This part carries an underwater camera on the end of its tilt shaft. Take the origin where the tilt axis crosses the line of sight, x up, y toward the drive, z ahead. The shaft ends in a 46 mm flange at y = 62, with four M5 threads at x and z = ±11. The camera's housing is a painted aluminium tube 88.5 mm across, along z. Its rear flange begins at z = -19 and the lamps' bodies at z = 46; lamp leads pass below x = -85. A separate clamp on the far side will hold the camera against this part and must come off without disturbing the shaft. The load is 50 N of weight and 6.4 N m of torque, in sea water. 24 a year.

I mill it from acetal, which doesn't corrode, won't chafe the paint and keeps the housing's aluminium off the shaft.

The block runs from z = -18 to 34, between rear flange and lamps, and has a half bore of 88.5 mm. Its open face stops 3 mm short of the camera's axis, so the clamp can draw up on the tube. Four M5 screws go through to the flange. Their heads sit on 1 mm washers in 10.5 mm counterbores sunk from the bore, on 10 mm of plastic, and clear the housing by about 2 mm. At 6.4 N m each screw carries 6.4 / (4 x 0.0156) = 103 N.

For the clamp there are four M6 threads, 23 mm deep since acetal is soft, at x = 72 and -59. The lower end stops at x = -70, clear of the lamp leads.

The part in build123d (millimetres):

```python
"""Camera cradle."""

from collections import namedtuple
from build123d import *

PITCH = {3: 0.5, 4: 0.7, 5: 0.8, 6: 1, 8: 1.25, 12: 1.5, 16: 1.5, 30: 1.5}  # M12, M16 and M30 are fine threads
CLEAR = {3: 3.4, 4: 4.5, 5: 5.5, 6: 6.6}
SIDES = (-1, 1)  # either side of the tilt axis, along x and z
OUT_Y = (62, 68)
OUT_SCREW = 11
CAMERA_D = 88.9
CLAMP_Z = (-18, 34)
CLAMP_TOP = 88
CLAMP_FOOT = -70
CLAMP_GAP = 3
CLAMP_SCREWS = [(x, z) for x in (72, -59) for z in (-4, 20)]
BASE = (Align.CENTER, Align.CENTER, Align.MIN)
Drilling = namedtuple("Drilling", "at along d depth tap thread sink ream", defaults=(0, 0, 0, False))


def tapped(at, along, size, thread, through=False):
    return Drilling(at, along, size - PITCH[size], thread + (0 if through else 3 * PITCH[size]), size, thread)


def drill(holes):
    for hole in holes:
        with Locations(Plane(Vector(hole.at), z_dir=hole.along)):
            Cylinder(hole.d / 2, hole.depth, align=BASE, mode=Mode.SUBTRACT)
            if hole.tap:
                Cylinder(hole.tap / 2, hole.thread, align=BASE, mode=Mode.SUBTRACT)
            if hole.sink:
                Cone(hole.sink / 2, 1, hole.sink / 2 - 1, align=BASE, mode=Mode.SUBTRACT)


STARBOARD = (0, 1, 0)
PORT = (0, -1, 0)
OUT_SCREWS = [(x * OUT_SCREW, y * OUT_SCREW) for x in SIDES for y in SIDES]
CLAMP_BORE = CAMERA_D - 0.4
CRADLE_HOLES = ([Drilling((x, OUT_Y[0], z), PORT, CLEAR[5], 20) for x, z in OUT_SCREWS] + [tapped((x, CLAMP_GAP, z), STARBOARD, 6, 23) for x, z in CLAMP_SCREWS])
CRADLE_SEAT = OUT_Y[0] - 10
CRADLE_BORES = [Drilling((x, 30, z), STARBOARD, 10.5, CRADLE_SEAT - 30) for x, z in OUT_SCREWS]


def cradle_blank():
    with BuildPart() as cradle:
        with BuildSketch(Plane.XY.offset(CLAMP_Z[0])) as section:
            with Locations((CLAMP_FOOT, CLAMP_GAP)):
                Rectangle(CLAMP_TOP - CLAMP_FOOT, OUT_Y[0] - CLAMP_GAP, align=(Align.MIN, Align.MIN))
            fillet(section.vertices().group_by(Axis.Y)[-1], 3)
            Circle(CLAMP_BORE / 2, mode=Mode.SUBTRACT)
        extrude(amount=CLAMP_Z[1] - CLAMP_Z[0])
    return cradle.part


blank = cradle_blank()
holes = CRADLE_HOLES + CRADLE_BORES

with BuildPart() as piece:
    add(blank)
    drill(holes)

result = piece.part
```
